Behind the mast of a cassette-handling robot stands its hoist motor, and this part guards the motor's plug, cable bend and outer side, yet must lift off without unplugging the cable. From the motor's axis and the top face of the base under it, with x pointing away from the mast, the motor is 40 mm square, turned by 45 degrees and 118 mm high; its plug points up at x 23, y -23 mm, and the cable rises to 217 mm before it turns back towards the mast, whose own cover stands at x -30 mm. The base reaches to x 113 and y ±100 mm, a cable carrier occupies it from x -7 mm towards the mast, and the whole travels in a clean room at 0.6 m/s; 40 a year are needed.

A light cover that carries nothing can be thin sheet: 1.5 mm DC01, laser-cut, folded and powder coated. Back, sides, top and feet come from one blank with five bends. The top's edges stay 2.5 mm clear of the sides, so no corner needs welding.

The side towards the mast is left open. The cable leaves there, so the hood lifts straight off over the plugged-in motor, and the mast's cover stands only 28 mm from the opening. The sides end at x -2 mm, 5 mm short of the cable carrier.

The underside of the top is 226.5 mm above the base, about 10 mm over the cable's bend. The hood is 164 mm wide and reaches to x 110 mm, just inside the base's edge.

Its feet turn outwards to y ±100 mm. One M4 screw in each is therefore reached from above with the hood in place.

The part in build123d (millimetres):

```python
"""Motor hood. The motor's cable leaves by its open end, so that it lifts off without unplugging.

Here x points towards the mast and y is turned with it; the motor's axis stands at x -102, y 0, and the base's top face lies at z 274.
"""

from collections import namedtuple
from build123d import *

X, Y, Z = Vector(1, 0, 0), Vector(0, 1, 0), Vector(0, 0, 1)
ADD, CUT = Mode.ADD, Mode.SUBTRACT
HERE = [Location()]
SIDES = (-1, 1)
SHEET = 1.5
MAST_BASE_Z = 274
CAP = "ISO4762"
BUTTON = "ISO7380"
GRUB = "ISO4026"
CLEARANCE = {3: 3.4, 4: 4.5, 5: 5.5, 6: 6.6, 8: 9}
HEADS = {  # across, high, key
    CAP: {3: (5.5, 3, 2.5), 4: (7, 4, 3), 5: (8.5, 5, 4), 6: (10, 6, 5), 8: (13, 8, 6)},
    BUTTON: {3: (5.7, 1.65, 2), 4: (7.6, 2.2, 2.5), 5: (9.5, 2.75, 3)},
    GRUB: {3: (3, 0, 1.5), 4: (4, 0, 2)},
}
Screws = namedtuple("Screws", "kind d length grip sink places")


def grid(xs, ys, zs):
    return [(x, y, z) for x in xs for y in ys for z in zs]


def both(v):
    return (-v, v)


def each(outer, *inner):
    """The inner places, repeated in each outer one."""
    return [a * b for a in outer for b in inner]


def screws(kind, d, length, grip, way, points, on=HERE, sink=0):
    """Screws whose heads bear at the points and whose shanks point along way, clear for grip and then in thread."""
    return Screws(kind, d, length, grip, sink, each(on, *(Location(Plane(p, z_dir=-way)) for p in points)))


def outline(plane, corners):
    """A sketch through corners (u, v), or (u, v, radius) where it is rounded."""
    with BuildSketch(plane) as shape:
        turn = sum(a[0] * b[1] - a[1] * b[0] for a, b in zip(corners, [*corners[1:], corners[0]]))
        Polygon(*(c[:2] for c in (corners if turn > 0 else corners[::-1])), align=None)
        for radius in sorted({c[2] for c in corners if len(c) > 2 and c[2]}):
            fillet([shape.vertices().sort_by_distance((c[0], c[1], 0))[0] for c in corners if c[2:] == (radius,)], radius)
    return shape.sketch


def prism(axis, start, end, corners, mode=ADD):
    """An outline extruded along an axis. Its corners are (y, z) along X, (x, z) along Y and (x, y) along Z."""
    plane = Plane.YZ.offset(start) if axis == X else Plane.XZ.offset(-start) if axis == Y else Plane.XY.offset(start)
    extrude(outline(plane, corners), amount=end - start, dir=axis, mode=mode)


def folded(axis, start, end, line, t):
    """Sheet with one face on the line and its metal to the left of it, bent to an inside radius of t."""
    ways = [(Vector(b) - Vector(a)).normalized() for a, b in zip(line, line[1:])]
    right, left = [], []
    for point, before, after in zip(line, [ways[0], *ways], [*ways, ways[-1]]):
        back = Vector(point) + Z.cross(before + after) * (t / (1 + before.dot(after)))
        turn = before.cross(after).Z
        radii = (0, 0) if abs(turn) < 1e-6 else (2 * t, t) if turn > 0 else (t, 2 * t)
        right.append((*point, radii[0]))
        left.append((back.X, back.Y, radii[1]))
    prism(axis, start, end, right + left[::-1])


def bore_for(group, on, d, top, depth):
    places = [seat.inverse() * place * Pos(0, 0, top) for seat in on for place in group.places]
    distinct = {tuple(round(v, 2) + 0 for v in (*p.position, *p.z_axis.direction)): p for p in places}
    with Locations(*distinct.values()):
        Cylinder(d / 2, depth, align=(Align.CENTER, Align.CENTER, Align.MAX), mode=CUT)


def clear(*groups, on=HERE):
    """Clearance holes and counterbores for these screws, in a piece that stands at the places on."""
    for group in groups:
        bore_for(group, on, CLEARANCE[group.d], 0, group.grip)
        if group.sink:
            bore_for(group, on, HEADS[group.kind][group.d][0] + 1, group.sink, group.sink)


MOTOR_HOOD_SCREWS = screws(BUTTON, 4, 8, SHEET, -Z, grid([-150], both(92), [MAST_BASE_Z + SHEET]))

foot, top, half = MAST_BASE_Z + SHEET, 500, 82
with BuildPart() as hood:
    folded(Z, foot + 5, top - 2, [(-100, half), (-212, half), (-212, -half), (-100, -half)], SHEET)
    folded(Y, 4 - half, half - 4, [(-100, top + 2), (-212, top + 2), (-212, top - 8)], SHEET)
    for side in SIDES:
        folded(X, -205, -100, [(side * y, z) for y, z in ((100, foot), (half, foot), (half, foot + 10))][::side], SHEET)
    clear(MOTOR_HOOD_SCREWS)

result = hood.part
```
